- Seals the lid of a control box on a harvester head to IP67.
- Box rim: 214 × 110 mm outside with 6 mm corners; opening 188 × 84 mm.
- Twelve M4 lid screws stand in the rim, at most 51 mm apart.
- Fifteen M12 sockets rise from the circuit board through the lid. Each has an 18 mm collar, level with the rim.
- The board is 1.6 mm thick and rests on a ledge round its edge, over a recess of 166 × 79 mm, 5 mm deep.
- Lid: 4 mm aluminium, set 1.6 mm above the rim.
- Hydraulic oil, rain, pressure washing, frost.
- 300 a year; replaced whenever the box is opened.

Water has sixteen ways in: the rim and fifteen sockets. A cord round the rim would leave fifteen small rings to fit and lose. Because the collars are level with the rim, one full sheet can seal everything at once, so the middle is left in.

The sheet is 2 mm thick and is pressed to 1.6 mm, a squeeze of 20%. Each socket passes through a 12.5 mm hole, which leaves a ring nearly 3 mm wide on its collar. The screw holes are 4.5 mm and lie in the rim's 13 mm land.

The sockets are not yet sealed as drawn: they seal only if the board is held up beneath them, and the box has nothing there yet. At 20% the rubber pushes on each collar with some 130 N (about 1 MPa on 132 mm²), which would bend a board held only at its edges about 1.5 mm there. The collars would sink, and until a tight plug drew them up they would keep under 5% of squeeze. So the box's designer is asked, before the gasket is made, for an acetal plate that fills the recess under the board: 165 × 78 mm with 11 mm corners, 5.0 to 5.1 mm thick, with a 10 mm hole below each socket for its pins and cut clear of any other part soldered there. Round its hole, each socket's 15 mm foot then has 98 mm² of plate beneath it; at 1.3 MPa the plate gives by less than 0.01 mm. The lid bows up some 0.1 mm over the collars, which leaves the rubber there 1.7 mm thick: a squeeze of 0.3 / 2 = 15%, enough to seal.

NBR withstands the hydraulic oil that will sooner or later reach the box. The outline and all 27 holes are laser cut in one pass; 300 a year hardly pays for a moulding tool, and a flat sheet is cheap enough to renew at every repair.

The part in OpenSCAD (millimetres):

```openscad
// Module gasket.

$fn = 96;

CASE = [214, 110, 26];
GASKET_T = 2;
CORNER_R = 6;
LID_SCREWS = concat(
    [for (x = [-101, -50, 0, 50, 101], y = [-49, 49]) [x, y]],
    [[-101, 0], [101, 0]]
);
SOCKETS = [for (y = [-32, 32], k = [-3:3]) [25 * k, y]];
SUPPLY_SOCKET = [-70, 0];

module holes(d, spots) {
    for (p = spots)
        translate(p) circle(d = d);
}

module rounded_rectangle(x, y, r) {
    offset(r = r) square([x - 2 * r, y - 2 * r], center = true);
}

module module_gasket() {
    linear_extrude(height = GASKET_T)
        difference() {
            rounded_rectangle(CASE[0], CASE[1], CORNER_R);
            holes(4.5, LID_SCREWS);
            holes(12.5, concat(SOCKETS, [SUPPLY_SOCKET]));
        }
}

module_gasket();
```
